- End stop across a belt that brings packs up to a pusher. It also holds the sensor that reports a full row.
- Datum: top edge of the conveyor's side plates, and the belt's centreline.
- Side plates: inner faces at ±93, outer at ±99.35. Between them lies the belt's slide bed, 1.9 mm stainless sheet, its top level with the datum. Belt: 160 wide, its top 2.1 above the datum, running at 0.37 m/s.
- Sensor: M12 x 1, thread 6 long, 32 mm body behind; axis on the centreline, 45 up.
- The pusher blade passes 10 mm in front of the stop's face.
- Packs: up to 160 wide and 120 high; a row weighs 17 kg and leans on the stop with about 50 N.
- 20 a year, dry and indoors.

A flat plate standing on the two side plates does both jobs. It is 198.7 wide, flush with their outer faces, and 70 high, so it catches a 120 mm pack past its middle.

The belt has to run underneath. A recess 170.7 wide and 6 high leaves 3.9 mm over the belt and 5 mm at each edge. The 14 mm feet beside it reach from the side plates in over the bed, and are welded to both.

The sensor sets the thickness. In 6.35 mm plate its 6 mm thread gets six turns and ends 0.35 mm behind the front face, so packs never strike it. Even at the top edge, the row's 50 N bends the two feet by under 20 MPa. It is laser cut from S235, and only the one hole is tapped.

CAD program (CadQuery, mm):

```python
"""Feed stop, drawn lying on its front face: y is the height above the side plates' top edge."""

import cadquery as cq

PLATE_6 = 6.35
FEED_RUN = (1165, 160)
SIDE_PLAY = 13
FEED_EYE = (0, 45)


def half_width(run):
    """From the belt's middle to the outside of a side plate."""
    return run[1] / 2 + SIDE_PLAY + PLATE_6


w = half_width(FEED_RUN)

result = (
    cq.Workplane("XY")
    .polyline([(-w, 0), (14 - w, 0), (14 - w, 6), (w - 14, 6), (w - 14, 0), (w, 0), (w, 70), (-w, 70)])
    .close()
    .pushPoints([FEED_EYE])
    .circle(12 / 2)
    .extrude(PLATE_6)
)
```
